Inside a drone's rotor motor, a ring keeps the inner rings of two 12 x 24 x 6 mm bearings apart while an M5 screw, tightened to 4 N m, clamps the whole stack on a 12 mm shaft turning at up to 4,000 rpm. From the lower bearing's upper face, the upper bearing begins at 13 mm, both inner rings are 15.8 mm outside, the housing around the gap has a 21 mm bore up to 11.6 mm, and from there to the upper bearing lies a wave washer with a 19.6 mm bore, which must stay free. The ring goes in before the shaft, which has a 0.5 mm chamfer and is pushed through later where nobody can see or reach the ring; four motors per aircraft make 1,200 a year.

The clamp force is about 4 N m / (0.2 × 5 mm) = 4 kN, all of it through this ring's end faces. They are 15.5 mm outside, so they touch only the inner rings, and 13.1 mm inside at the chamfer. That leaves 54 mm² and 74 MPa, which 6061-T6 carries easily. The ring is turned from bar and left bare, since it is shut inside the motor.

It is 13 mm long with a 12.1 mm bore, an easy fit on the shaft.

A plain ring could slide sideways before the shaft arrives and block it. A 20.4 mm collar in the middle holds it within 0.3 mm of the housing's axis, and the 0.5 mm chamfers on ring and shaft take up the rest. The collar stops 3 mm short of each end. That keeps it off the lower bearing's outer ring and 1.6 mm away from the wave washer.

The part in build123d (millimetres):

```python
"""Bearing spacer. Its collar keeps it on the housing's axis until the shaft comes through."""

from build123d import *

LEAD_IN = 0.5
SLIP = 0.1  # the bore's play on the shaft, on the diameter
BASE_H = 26
BEARING_BORE = 12
BEARING_W = 6
BEARING_Z = (1, BASE_H - BEARING_W)
SPACER_D = 15.5
SPACER_GUIDE_D = 20.4
SPACER_END = 3
BEARING_GAP = BEARING_Z[1] - BEARING_Z[0] - BEARING_W


def lathe(points):
    """A half section of (radius, z) corners, turned about z."""
    with BuildPart() as part:
        with BuildSketch(Plane.XZ):
            Polygon(*points, align=None)
        revolve(axis=Axis.Z)
    return part.part


bore, end, guide, c = (BEARING_BORE + SLIP) / 2, SPACER_D / 2, SPACER_GUIDE_D / 2, LEAD_IN

result = lathe([(bore + c, 0), (end, 0), (end, SPACER_END), (guide, SPACER_END), (guide, BEARING_GAP - SPACER_END), (end, BEARING_GAP - SPACER_END), (end, BEARING_GAP), (bore + c, BEARING_GAP),
              (bore, BEARING_GAP - c), (bore, c)])
```
